A power socket at the rear of a rackmount battery case takes up to 200 N when someone pushes a plug home, and this support must keep that force off the thin rear panel. With x from the socket's centre, y forward from the panel's outer face and z from the case's underside (mm), the socket is 46.8 wide, its underside is at z 96.7, its axis at z 105, and two M3 screws come down through it at x ±7.6, y 30.5. The panel is 1.2 thick with screws at x ±12, z 91, the floor's top is at z 1.2 with screws at x ±16, y 50, and another part's foot begins at y 62.5. The case stays indoors at up to 90% humidity; 2,000 a year.

A plain shelf on the panel would bend the panel at every plugging. I bend one strip, 56 wide, into a shelf, a short face against the panel, a sloping strut and a foot. The strut runs from z 80 at the panel to the floor at y 42 and carries the push down in compression.

The sheet is 2 mm galvanised steel, which needs no further coat indoors and gives the M3 threads four turns at 0.5 pitch. The push acts 9.3 above the shelf's middle, so the shelf sees 200 x 9.3 = 1.9 Nm. Across the two screw holes 50 mm of width remains, with a modulus of 33 mm³: 56 MPa, well below yield.

The shelf ends at y 42, 11.5 beyond the socket's screws. The blank is laser cut and bent, then all six holes are drilled and tapped in a jig, so they line up with panel, socket and floor.

CAD program (OpenSCAD, mm):

```openscad
// Socket bracket. A shelf for the socket, and a strut that takes the plug's push into the floor.

$fn = 96;

T = 1.2;
SOCKET_T = 2;
M3 = 3;
SOCKET_AT = [95, 105];
SOCKET_SCREW_PITCH = 24;
SOCKET_SCREW_Z = 91;
SOCKET_SCREWS = [for (side = [-1, 1]) [SOCKET_AT[0] + side * SOCKET_SCREW_PITCH / 2, SOCKET_SCREW_Z]];
STRUT_Y = 42;
STRUT_SCREWS = [for (side = [-1, 1]) [side * 16, STRUT_Y + 8]];
POLE_PITCH = 15.2;
POLE_H = 16.6;
CONNECTOR_Y = 0.5;
SOCKET_HOLES = [[-POLE_PITCH / 2, 30], [POLE_PITCH / 2, 30]];

t = SOCKET_T;
shelf = SOCKET_AT[1] - POLE_H / 2;
face = T + SOCKET_T / 2;
eps = 0.01;

// The strut's mid-line leaves the wall at bend_z and meets the foot at STRUT_Y.
bend_z = SOCKET_SCREW_Z - 11;
lean = atan2(STRUT_Y - face, bend_z - face);
wall_shift = t / 2 * tan(lean / 2);
foot_shift = t / 2 * tan((90 - lean) / 2);

// Corners of the bends (y, z), from the shelf to the foot
outer = [[T, shelf], [T, bend_z - wall_shift], [STRUT_Y - foot_shift, T]];

// Area behind the bent sheet, open-ended well past the foot
module envelope() {
    far = STRUT_Y + 16 + 5 * t;
    polygon(concat([[far, shelf]], outer, [[far, T]]));
}

module profile() {
    intersection() {
        // Bends of radius 2 * t outside and t inside
        difference() {
            offset(r = 2 * t) offset(delta = -2 * t) envelope();
            offset(r = t) offset(delta = -2 * t) envelope();
        }
        // Ends of the shelf and the foot
        union() {
            square([42, shelf + 1]);
            square([STRUT_Y + 16, bend_z]);
        }
    }
}

// Hole down through the sheet, from its top face
module screw_hole() {
    translate([0, 0, -t - eps]) cylinder(d = M3, h = t + 2 * eps);
}

difference() {
    rotate([90, 0, 90]) linear_extrude(56, center = true) profile();

    for (p = SOCKET_SCREWS)
        translate([p[0] - SOCKET_AT[0], T, p[1]]) rotate([90, 0, 0]) screw_hole(); // tapped

    for (p = SOCKET_HOLES)
        translate([p[0], CONNECTOR_Y + p[1], shelf]) screw_hole(); // tapped

    for (p = STRUT_SCREWS)
        translate([p[0], p[1], T + t]) screw_hole(); // tapped
}
```
